A carer pulls a knob to unlock the folding legs of a patient lift. This shaft joins the knob to the locking link.

- Datum: the floor of the hub's blind bore, 10 mm in diameter and 42 deep. The hub alone guides the shaft.
- Link: 8 thick, with a 10 mm bore, put on from the front. The shaft must draw its rear face from 43 to 50 against a spring of about 30 N. There is 1 mm of free depth behind the link for whatever pulls it.
- A block with an 11.2 mm hole stands at 80 to 90.
- Knob: M6 stud 30 long, with a 16 mm spacer behind the knob. Pulled out, the spacer's rear end is at 92.
- In use the link lies in a channel across the hub, which takes the legs' torque. The channel is open at both ends, so only the shaft holds the link lengthwise. With the legs wide, 100 N sideways on one front castor pushes the link that way with up to 800 N, which acts at 58.5, where the tie rods join it. The rods slant forward to the legs, so the loaded one also puts up to 160 N on the link along the shaft, 34 mm from the shaft's axis; both forces bend the shaft the same way.
- Used by hand a few times a day; 2,400 a year.

The spring's 30 N is little; a knocked leg loads the shaft far more. It bends the shaft at the clip's groove, which in use lies at the mouth of the hub's bore, 16 mm behind the force. For 100 N on the castor that is, with the slanting rod's share, 800 x 16 + 160 x 34 = 18,240 N mm, and on the groove's 50 mm3 about 365 MPa. Free-cutting steel yields near 400 MPa, so it would bend at some 110 N, which a bump against a bed can exceed. I therefore take 42CrMo4, quenched and tempered to a yield of 900 MPa, which bears about 245 N. Whether harder knocks occur must be tried on the first lift. For smooth sliding I turn the shaft, grind it to 9.94 mm, plate it with zinc and bake it against hydrogen.

It is 82 mm long and has one diameter throughout, because the link must pass over it from the front. What pulls the link is a 1 mm retaining clip, in a groove of 8 mm diameter. The groove's front edge is at 50 with the shaft drawn out, so the clip fits the free depth behind the link.

Drawn out, the rear end stands at 10 and leaves 32 mm in the hub's bore. Pushed in by 7, it stands at 3 and still clears the floor. The front end has an M6 thread 17 deep. The stud reaches 30 - 16 = 14 mm into it, so the knob tightens on its spacer before the stud bottoms. Chamfers of 0.8 mm lead the shaft into hub and link.

CAD program (build123d, mm):

```python
"""Release shaft, drawn out. z runs to the front; the floor of the hub's bore is at z = 128."""

import math
from build123d import *

TAP_PITCH = {3: 0.5, 4: 0.7, 5: 0.8, 6: 1, 8: 1.25, 10: 1.5, 12: 1.75}
REAR_BLOCK_X = 126.5
HUB_FACE = 178
RELEASE = 7
SHAFT_D = 10
SHAFT_CLIP = (8, 16, 1)
SHAFT_END = 220
sin, cos, tan = (lambda a, f=f: f(math.radians(a)) for f in (math.sin, math.cos, math.tan))


def rounded(corners):
    """A face from its corners (x, y) or (x, y, radius)."""
    points, edges = [Vector(c[0], c[1]) for c in corners], []
    ends = []
    for k, corner in enumerate(corners):
        p, radius = points[k], corner[2] if len(corner) > 2 else 0
        u, v = (points[k - 1] - p).normalized(), (points[(k + 1) % len(points)] - p).normalized()
        half = u.get_angle(v) / 2
        reach = radius / tan(half)
        ends.append((p + u * reach, p + (u + v).normalized() * (radius / sin(half) - radius) if radius else None, p + v * reach))
    for (start, middle, end), following in zip(ends, ends[1:] + ends[:1]):
        if middle is not None:
            edges.append(Edge.make_three_point_arc(start, middle, end))
        if (following[0] - end).length > 1e-5:
            edges.append(Edge.make_line(end, following[0]))
    face = Face(Wire(edges))
    return face if face.normal_at().Z > 0 else -face


def oblong(x0, x1, y0, y1, radius=0):
    return [(x0, y0, radius), (x1, y0, radius), (x1, y1, radius), (x0, y1, radius)]


def rod(at, way, d, length, draft=0):
    """A cylinder, or with draft a cone that narrows from its start."""
    plane = Plane(at, z_dir=way)
    return Solid.make_cone(d / 2, d / 2 - length * tan(draft), length, plane) if draft else Solid.make_cylinder(d / 2, length, plane)


def half_section(steps):
    """The sketch of a turned piece from its (diameter, z) or (diameter, z, radius)."""
    return Plane.XZ * rounded([(s[0] / 2, *s[1:]) for s in steps])


def pin_profile(d, length, chamfer=0.5):
    return [(0, 0), (d - 2 * chamfer, 0), (d, chamfer), (d, length - chamfer), (d - 2 * chamfer, length), (0, length)]


def tapped(at, way, d, depth):
    """Cuts a blind thread, and the drill's run-out under it."""
    core = d - TAP_PITCH[d]
    add(rod(Vector(at) - Vector(way) * 0.5, way, d, depth + 0.5), mode=Mode.SUBTRACT)
    add(rod(at, way, core, depth + 2 * TAP_PITCH[d]), mode=Mode.SUBTRACT)


Z = Vector(0, 0, 1)
HUB_BORE_END = REAR_BLOCK_X + 1.5
CHANNEL_DEPTH = RELEASE + SHAFT_CLIP[2]
SHAFT_REAR = HUB_BORE_END + CHANNEL_DEPTH + 2
SHAFT_TAP = 17
SHAFT = [(s[0], SHAFT_REAR + s[1]) for s in pin_profile(SHAFT_D - 0.06, SHAFT_END - SHAFT_REAR, 0.8)]
SHAFT_GROOVE = (SHAFT_CLIP[0], HUB_FACE - SHAFT_CLIP[2] - 0.05, HUB_FACE)

with BuildPart() as shaft:
    revolve(half_section(SHAFT), Axis.Z)
    revolve(half_section(oblong(SHAFT_GROOVE[0], 2 * SHAFT_D, *SHAFT_GROOVE[1:])), Axis.Z, mode=Mode.SUBTRACT)
    tapped((0, 0, SHAFT_END), -Z, 6, SHAFT_TAP)

result = shaft.part
```
